Two cameras in a floor vehicle read printed codes, one looking down and one up, each through a round opening of 71 mm in an aluminium casting. A clear pane must close each opening against dust. It lies on a flat seat about the opening and is held by three M3 screws on an 82 mm circle. One seat is a round pad, 94.8 mm across at its top, and nothing may hang over its edge. The pane carries no load, but it is wiped often and sees 5 to 40 °C. That makes 1,600 panes a year.

A flat disc serves both places, so there is one part for two openings. I laser-cut it from 3 mm acrylic sheet: it is clear, and the laser leaves a smooth edge that needs no polishing. Its heat also leaves tension in the rim and round the holes, and there alcohol or a solvent cleaner would craze the acrylic. So the panes are annealed at 80 °C after cutting and cooled slowly, and they are wiped with water and mild soap only. Glass would scratch less, but holes near its edge are a place for cracks to start.

At 94 mm across the disc stays 0.4 mm inside the edge of the pad and covers the seat on all sides of the 71 mm opening. The three holes are 3.4 mm and leave 4.3 mm of acrylic to the rim. Acrylic grows more with heat than aluminium does; over 35 degrees that is less than 0.1 mm at a screw, and the 0.2 mm of play round the M3 thread takes it up.

The part in FreeCAD (millimetres):

```python
"""Camera window."""

import math
import FreeCAD as App
import Part
from FreeCAD import Vector

WINDOW_D = 94
WINDOW_THICK = 3
WINDOW_CIRCLE = 82
FREE = {3: 3.4, 4: 4.5, 5: 5.5, 6: 6.6, 8: 9}


def polar(radius, angle, about=(0, 0)):
    return about[0] + radius * math.cos(math.radians(angle)), about[1] + radius * math.sin(math.radians(angle))


def circle_of(d, count, start=0, about=(0, 0)):
    return [polar(d / 2, start + k * 360 / count, about) for k in range(count)]


WINDOW_HOLES = circle_of(WINDOW_CIRCLE, 3, 90)

pane = Part.makeCylinder(WINDOW_D / 2, WINDOW_THICK)
holes = [Part.makeCylinder(FREE[3] / 2, WINDOW_THICK + 2, Vector(x, y, -1)) for x, y in WINDOW_HOLES]
pane = pane.cut(holes)

result = pane
Part.show(result)
```
